The mast stands on a lift carriage, carries a robot arm and slides up through a wiper in the lid. Datum: mast axis, z 0 at its foot, y toward the carriage, mm.
- The wiper's lip has a 175 bore and needs 1 mm of grip on the diameter. With the lift up, its underside is at z 129.5.
- The carriage is a flat plate at y 82, from z 0 to 120. It holds the mast by M8 screws at x ±14, z 14, 80 and 96.
- The arm's plate lies on top at z 325, with a 147.4 pilot that reaches 3 mm into the bore, and four M6 screws on a 162 circle, the first at 67.5° from x.
- A cable bundle enters on the −x side at z 60, through a grommet for a 24 hole.
- With the lift down, the foot lands on a rubber buffer, 12 across, at x 0, y −81. The lift can press it down with 2,000 N besides the arm's weight.
- The arm brings 125 N·m of bending in any direction, 150 N·m of twist and at most 370 N of weight.
- Dripping water and oil; 40 a year.

A round wiper needs a round mast, and 175 mm plus its grip gives 176 mm outside. A tube of 176 × 14 is no common stock size, and a raw tube can be several tenths out, which the wiper's grip and the pilot's 0.6 mm of play can't spare. So the mast is turned and bored from a thicker 6061-T6 tube, such as 180 × 20, faced square to 325 mm, since the arm stands on its end, given one milled flat and drilled.

The wiper's lip runs over the upper outer edge on each lift. The plate's pilot can sit 0.3 mm off centre, so a sharp edge could stand out that far and cut the rubber. A 0.5 mm chamfer starts the edge at 175 mm, the lip's own bore.

The wall is set by threads rather than by bending, which stays under 1 MPa in the full tube. The M6 screws of the arm's plate go into the end of the wall, on its middle line; 14 mm leaves 4 mm on each side of them, and 3.5 mm outside them at the chamfer.

The flat is 6 mm deep and 122 mm high, a little more than the carriage, and 64 mm wide. With the lift up, it still ends 7 mm below the wiper. The wall behind the six M8 threads is still about 9 mm. The buffer loads these screws most. It pushes up with 2,370 N, 163 mm from the flat; less the arm's 370 N at 82 mm, that is 356 N·m, and the arm's bending can make it 481 N·m. If the flat pries on the carriage's top edge, this pulls the lowest two screws with about 1,900 N each. In twist, if the flat pries on its side edge, 150 N·m pulls the far row with about 940 N each. Even together, these are light for M8. A 24 mm hole takes the cable grommet.

The model, in OpenSCAD:

```openscad
// Mast.

$fn = 96;

FOOT_Z = 392;
MAST_D = 176;
MAST_WALL = 14;
MAST_FLAT = 6;
MAST_PCD = 162;
MAST_PORT = [24, 60];  // diameter, z
ARM_PLATE_T = 15;
CARRIAGE = [274, 120, 15];
CARRIAGE_Z = 52;
MAST_SCREWS = [for (x = [-14, 14], y = [14, 80, 96]) [x, y]];
AZIMUTH = 22.5;
PITCH = [[2.5, 0.45], [3, 0.5], [4, 0.7], [5, 0.8], [6, 1], [8, 1.25], [10, 1.5]];

MAST_L = FOOT_Z - ARM_PLATE_T - CARRIAGE_Z;
MAST_FLAT_L = CARRIAGE[1] + 2;

eps = 0.01;

// Thread to depth, drilled three pitches further; through a wall, depth runs past it.
// The mouth is at the origin and the hole goes down.
module tapped(size, depth) {
    pitch = lookup(size, PITCH);
    r = (size - pitch) / 2;
    drilled = depth + 3 * pitch;
    rotate_extrude()
        polygon([
            [0, eps], [size / 2, eps], [size / 2, -depth],
            [r, -depth], [r, -drilled], [0, -drilled - 0.6 * r]
        ]);
}

module mast_holes() {
    flat = MAST_D / 2 - MAST_FLAT;

    for (s = MAST_SCREWS)
        translate([s[0], flat, s[1]])
            rotate([-90, 0, 0])
                tapped(8, MAST_WALL);

    for (k = [0:3])
        rotate([0, 0, AZIMUTH + 45 + 90 * k])
            translate([MAST_PCD / 2, 0, MAST_L])
                tapped(6, 17);

    translate([-MAST_D / 2 - eps, 0, MAST_PORT[1]])
        rotate([0, 90, 0])
            cylinder(d = MAST_PORT[0], h = MAST_WALL + 2 + eps);
}

module tube() {
    bore = MAST_D - 2 * MAST_WALL;
    chamfer = 0.5;  // the wiper's lip runs over the chamfer
    rotate_extrude($fn = 360)
        polygon([
            [bore / 2, 0],
            [MAST_D / 2, 0],
            [MAST_D / 2, MAST_L - chamfer],
            [MAST_D / 2 - chamfer, MAST_L],
            [bore / 2, MAST_L]
        ]);
}

module mast() {
    difference() {
        tube();
        translate([-MAST_D / 2, MAST_D / 2 - MAST_FLAT, -eps])
            cube([MAST_D, 2 * MAST_FLAT, MAST_FLAT_L + eps]);
        mast_holes();
    }
}

mast();
```
